This half shell is the outer side of a toy robot's right forearm, which a child bends at the elbow from -6 to 93° and which must hold its pose. From the elbow's axis at the seam with the inner half (x outward, z up along the arm), the upper arm ends in a barrel 18 mm wide and 9.2 mm in radius, with a 7.3 mm hole in its outer side; its front and back run straight up from the axis, and above it, from z 7.7, the arm is 21 mm wide and 21.6 mm deep. A rubber ring, 7 mm inside and 1.5 mm thick, lies against the barrel's outer side and wants a 1.1 mm gap. At z -36 the fist turns on a 7 mm neck, with a ring and an 11 mm flange inside a 1.6 mm wall. The limb takes a 67 N pull and 0.45 N m against either stop; 100,000 a year.

The elbow has to be pivot, brake and stop in one, and this half holds the brake. A 7 mm stub enters the barrel's hole, and a shoulder behind it stands 1.1 mm off the barrel. There it squeezes the rubber ring, whose friction holds the pose.

Through the stub runs a 4.6 mm post for a screw from the inner half, and a second post stands at z -22. With both screws on the inner side, none shows from outside.

A notch 9.3 mm deep from the seam takes the barrel. It is open at the front and top, so the forearm can fold up, and closed behind. Its back edge lands on the upper arm at -6°, and the forearm's front rim, just below the notch, at 93°. The notch's edges lean 3.5°, because the mould's halves shut on each other there; the front rim is an outside face and leans 1.2°.

The shell is ABS, 1.6 mm thick. Half of a 7.3 mm hole in the end wall closes round the fist's neck. If the stub takes half of the 67 N pull, it sees 34 / (7 x 1.6) = 3 MPa.

CAD program (build123d, mm):

```python
"""Right forearm outer."""

import math
from functools import cache
from build123d import *

ARM_WALL = 1.6
DRAFT = 1.2  # degrees, on outside faces and windows
BOSS_DRAFT = 0.6  # degrees
SHUT_DRAFT = 3.5  # degrees, on the edges of notches in the shells, where the mould's halves shut on each other
SEAM = 0.08  # each rim stops this short of the split, so that the bosses meet first
SCREW_D = 2.3
PILOT_D = 1.8
POST_D = 4.6
RING_GAP = 1.1
PLAY = 0.3  # across a moulded bearing
SPIGOT_D = 7
FOREARM = 36
ELBOW_W = 18
ELBOW_R = 9.2
FOREARM_ROWS = [
    (-38, 8, 8, -9.3, 9.3, 5.3, 5.3, 3, 3),
    (-29, 9, 9.6, -10.3, 10.6, 6, 6.3, 3.2, 3.2),
    (-20, 11.2, 11.6, -12, 12.6, 7.8, 8, 3.5, 3.8),
    (-10, 12.2, 12.2, -12.8, 13.6, 8.8, 8.8, 3.5, 3.8),
    (0, 12.2, 12.2, -12.8, 14, 9, 9, 3.5, 3.8),
    (9, 12, 12, -12.8, 14, 9, 9, 3.5, 3.8),
]
FOREARM_SIDE = [(-20, -FOREARM, 0), (20, -FOREARM, 0), (20, 3.5, 0), (7, 7.2, 3), (-7.2, 7.2, 7), (-7.2, -11.4, 0.8), (-20, -12.2, 0)]
FOREARM_SCREW, ELBOW_SCREW = (1, 0, -22), (2.5, 0, 0)
X = Vector(1, 0, 0)
Z = Vector(0, 0, 1)


def tan(degrees):
    return math.tan(math.radians(degrees))


def side(y, z, x):
    return Vector(x, y, z)


def plan(x, y, z):
    return Vector(x, y, z)


def both(half):
    """A symmetric outline from its right half."""
    return [*half, *((-u, v, r) for u, v, r in reversed(half) if u)]


def oblong(u0, u1, v0, v1, r=0):
    return [(u0, v0, r), (u1, v0, r), (u1, v1, r), (u0, v1, r)]


def mitres(points):
    """For each corner: the step that moves both its sides inward by 1, and whether it is convex."""
    flat = [Vector(u, v) for u, v, _ in points]
    hand = math.copysign(1, sum(a.cross(b).Z for a, b in zip(flat, flat[1:] + flat[:1])))
    found = []
    for before, here, after in zip(flat[-1:] + flat[:-1], flat, flat[1:] + flat[:1]):
        a, b = (Z.cross(run.normalized()) * hand for run in (here - before, after - here))
        found.append(((a + b) / max(1 + a.dot(b), 0.3), a.cross(b).Z * hand > 0))
    return found


def shrunk(points, inset):
    """The outline moved inward; inset is one size, or one for each corner."""
    insets = inset if isinstance(inset, list) else [inset] * len(points)
    return [(u + step.X * d, v + step.Y * d, r and max(r - d if convex else r + d, 0.4)) for (u, v, r), (step, convex), d in zip(points, mitres(points), insets)]


def outline(points, view, station=0):
    """A closed sketch of lines with rounded corners; a curve runs through points whose radius is None."""
    spots = [view(u, v, station) for u, v, _ in points]
    corners = []
    for k, (here, (_, _, r)) in enumerate(zip(spots, points)):
        a, b = spots[k - 1] - here, spots[(k + 1) % len(spots)] - here
        if r:
            half = math.radians(a.get_angle(b)) / 2
            cut = min(r / math.tan(half), 0.46 * a.length, 0.46 * b.length)
            a, b = a.normalized(), b.normalized()
            corners.append([here + a * cut, here + (a + b).normalized() * cut * (1 - math.sin(half)) / math.cos(half), here + b * cut])
        else:
            corners.append([here])
    edges, run = [], [corners[0][-1]]
    for corner, (_, _, r) in zip(corners[1:] + corners[:1], points[1:] + points[:1]):
        run.append(corner[0])
        if r is not None:
            edges.append(Edge.make_line(*run) if len(run) == 2 else Edge.make_spline(run, parameters=list(range(len(run)))))
            edges += [Edge.make_three_point_arc(*corner)] if r else []
            run = [corner[-1]]
    return Wire(edges)


def stack(points, view, levels):
    """A ruled loft of one outline through levels (station, inset)."""
    return Solid.make_loft([outline(shrunk(points, inset), view, station) for station, inset in levels], ruled=True)


def prism(points, view, start, end, inset=0, draft=0):
    """An extrusion that narrows from start to end by its draft."""
    if draft:
        return stack(points, view, [(start, inset), (end, inset + abs(end - start) * tan(draft))])
    return Solid.extrude(Face(outline(shrunk(points, inset), view, start)), view(0, 0, end) - view(0, 0, start))


def wedge(points, view, reach, inset=0, draft=DRAFT, middle=0):
    """An extrusion to both sides of a split, with draft both ways."""
    lean = inset + reach * tan(draft)
    return stack(points, view, [(middle - reach, lean), (middle, inset), (middle + reach, lean)])


def eased(rows, step):
    """Rows at even steps, on curves that pass through the given ones and never overshoot them."""
    rates = [[(v - u) / (b[0] - a[0]) for u, v in zip(a, b)] for a, b in zip(rows, rows[1:])]
    slopes = [rates[0], *([2 * p * q / (p + q) if p * q > 0 else 0 for p, q in zip(a, b)] for a, b in zip(rates, rates[1:])), rates[-1]]
    count, found = round((rows[-1][0] - rows[0][0]) / step), []
    for i in range(count + 1):
        at = rows[0][0] + (rows[-1][0] - rows[0][0]) * i / count
        k = min(sum(row[0] <= at for row in rows) - 1, len(rows) - 2)
        h = rows[k + 1][0] - rows[k][0]
        t = (at - rows[k][0]) / h
        found.append([(1 + 2 * t) * (1 - t) ** 2 * a + t * (1 - t) ** 2 * h * p + t * t * (3 - 2 * t) * b + t * t * (t - 1) * h * q for a, b, p, q in zip(rows[k], rows[k + 1], slopes[k], slopes[k + 1])])
    return found


def body(rows, section, view, inset=0, step=0):
    """A loft along z through rows: smooth, with a section at each step, or else faceted. With inset, the room inside a wall."""
    rows = eased(rows, step) if step else rows
    shapes, wires = [section(*row[1:]) for row in rows], []
    for k, (row, points) in enumerate(zip(rows, shapes)):
        low, high = max(k - 1, 0), min(k + 1, len(rows) - 1)
        leans = [Vector(b[0] - a[0], b[1] - a[1]).dot(way.normalized()) / (rows[high][0] - rows[low][0]) for a, b, (way, _) in zip(shapes[low], shapes[high], mitres(points))]
        wires.append(outline(shrunk(points, [inset * min(math.hypot(1, lean), 3) for lean in leans]), view, row[0]))
    return Solid.make_loft(wires, ruled=not step)


def limb(crown, edge):
    """The section of a limb: crowned front and back, flat sides, four bevels."""

    def section(inner, outer, fore, aft, face_in, face_out, bevel, back_bevel):
        def half(way, width, face):
            return [(way * face, fore + crown * face, edge), (way * width, fore + crown * face + bevel, edge), (way * width, aft - crown * face - back_bevel, edge), (way * face, aft - crown * face, edge)]

        return [*half(1, outer, face_out), (0, aft, None), *reversed(half(-1, inner, face_in)), (0, fore, None)]

    return section


def turned(profile, at, way, inset=0):
    """A revolve of (radius, station, corner radius) about the axis from at along way."""
    plane = Plane(origin=at, z_dir=way)
    if inset:
        profile = shrunk(both(profile), inset)[: len(profile)]
    points = [(max(r, 0), h, corner) for r, h, corner in profile]
    points += [(0, points[k][1], 0) for k in (-1, 0) if points[k][0] > 1e-6]
    across = (plane.x_dir + plane.y_dir * 0.6).normalized()
    return Solid.revolve(Face(outline(points, lambda r, h, _: plane.origin + across * r + plane.z_dir * h)), 360, Axis(at, way))


def rod(at, way, *steps):
    """A round solid through steps (station, diameter)."""
    return turned([(d / 2, h, 0) for h, d in steps], at, way)


def boss(at, way, d, length=45):
    """A boss from its free end toward the wall that carries it."""
    return rod(at, way, (0, d), (length, d + 2 * length * tan(BOSS_DRAFT)))


def pilot(at, way, depth):
    return rod(at, way, (-0.5, SCREW_D + 0.7), (0.4, PILOT_D + 0.08), (depth, PILOT_D + 0.08 - 2 * depth * tan(BOSS_DRAFT)))


def beyond(view, station, way):
    """All that lies on one side of a split."""
    return prism(oblong(-90, 90, -90, 320), view, station, station + way * 90)


def hollow(room, view, keep, inserts=(), gap=SEAM):
    """What a half shell loses: the other half, and its room less the bosses and ribs that stand in it."""
    lost = room.fuse(beyond(view, keep * gap, -keep))
    return lost.cut(*inserts) if inserts else lost


def cut_away(*tools):
    for tool in tools:
        add(tool, mode=Mode.SUBTRACT, clean=False)


def join(*features):
    for feature in features:
        add(feature, clean=False)


@cache
def forearm_form(inset=0):
    return body(FOREARM_ROWS, limb(0.07, 1.8), plan, inset, 4) & wedge(FOREARM_SIDE, side, 16, inset)


def spigot_bore(z):
    return rod((0, 0, z), Z, (-ARM_WALL - 0.6, SPIGOT_D + PLAY), (ARM_WALL + 0.6, SPIGOT_D + PLAY))


def forearm_notches():
    return [wedge(oblong(-20, ELBOW_R + 0.85, -ELBOW_R - 1.05, 20, 1), side, ELBOW_W / 2 + 0.3, draft=SHUT_DRAFT), spigot_bore(-FOREARM)]


def forearm_half(way, bosses, holes):
    with BuildPart() as part:
        join(forearm_form())
        cut_away(forearm_notches(), rod((0, 0, 0), way * X, (11.7, 10), (13, 12.6)))
        cut_away(hollow(forearm_form(ARM_WALL), side, way))
        join([feature & forearm_form(0.7) for feature in bosses[:1]], [feature & prism(oblong(-9, 9, -9, 9), side, -11.3, 11.3) for feature in bosses[1:]])
        cut_away(holes)
    return part.part


@cache
def make_left_forearm_outer():
    ring_seat = rod((0, 0, 0), X, (ELBOW_W / 2 - 1.8, SPIGOT_D), (ELBOW_W / 2 + RING_GAP, SPIGOT_D), (ELBOW_W / 2 + RING_GAP, 11.6), (12, 11.6))
    screws = (FOREARM_SCREW, ELBOW_SCREW)
    return forearm_half(1, [boss(FOREARM_SCREW, X, POST_D), boss(ELBOW_SCREW, X, POST_D).fuse(ring_seat)], [pilot(at, X, 7.6) for at in screws])


piece = make_left_forearm_outer()
plane = Plane.XZ

with BuildPart() as part:
    add(piece, clean=False)
    mirror(about=plane, mode=Mode.REPLACE)

result = part.part
```
